A sprung plunger at each rear corner of a teleprinter's front lid slides sideways to catch the cover's rim, and this piece carries it under the lid. The plunger's 4 mm shank runs 5.5 mm below the lid's underside and 5 mm ahead of the bend where its rear lip turns up; on the shank sit a spring 5.8 mm in diameter and 22 mm long when fitted, and a 0.6 mm clip 7 mm across that stops the plunger. Measured from the lid's centre line, there is room from 160 mm, where a window clamp ends, to 197 mm, where the rim begins. The rim loads the nose with up to 20 N across the shank, about 5 mm outside its support. At two per machine, 2,400 are made a year, for use in dry rooms.

The shank needs two supports in line, with the spring between them, so the bracket is a U. It is 25 mm long over its ears. Inside, 22.6 mm takes the 22 mm spring and the 0.6 mm clip, and the clip stops against the outer ear.

Both ears are drilled 4.2 mm in one pass after bending, because holes cut in the flat would not line up well enough for a sliding shank. The clip's 3.5 mm radius clears the bracket's floor by 0.8 mm. The bend's inside radius, 1.21 mm, rises higher than that, so the clip can touch it up to 0.08 mm short of the ear's face, which does no harm.

The spring covers the middle of the floor. The two 3.1 mm rivet holes therefore sit 9 mm to the hinge side of the shank, and the floor reaches 14 mm that way and 5 mm the other. The ears slope down towards the rivets and have 4 mm corner radii.

DC01, 1.21 mm, is enough: the outer ear takes about 25 N, or 5 MPa under the shank. The bracket is laser cut, bent, tumbled and zinc plated.

The part in CadQuery (millimetres):

```python
"""Latch bracket, drawn upside down: z = 0 is the lid's underside and z points down from it.
The shank's axis is at y = 0, and y points to the lid's rear."""

import cadquery as cq

T = 1.21  # panels and brackets, 18 gauge
RIVET_HOLE = 3.1
PLAY = 0.1
LATCH_W = 25
LATCH_H = 5.5
LATCH_RIVETS = [(LATCH_W / 2 + x, -9) for x in (-4.5, 4.5)]
PLUNGER_D = 4

# The ears' outline over the full width, with the outside of the bends
bracket = (
    cq.Workplane("YZ")
    .polyline([(-14, 0), (5, 0), (5, LATCH_H + 4.5), (-4, LATCH_H + 4.5), (-14, 5.5)])
    .close()
    .extrude(LATCH_W)
    .edges("|X and >Z")
    .fillet(4)
    .edges("|Y and <Z")
    .fillet(2 * T)
)

# The space between the ears, with the inside of the bends
space = (
    cq.Workplane("XY", origin=(LATCH_W / 2, 0, T))
    .box(LATCH_W - 2 * T, 40, 2 * LATCH_H, centered=(True, True, False))
    .edges("|Y and <Z")
    .fillet(T)
)

plunger = cq.Workplane("YZ").center(0, LATCH_H).circle(PLUNGER_D / 2 + PLAY).extrude(LATCH_W)
rivets = cq.Workplane("XY").pushPoints(LATCH_RIVETS).circle(RIVET_HOLE / 2).extrude(2 * T)

result = bracket.cut(space).cut(plunger).cut(rivets)
```
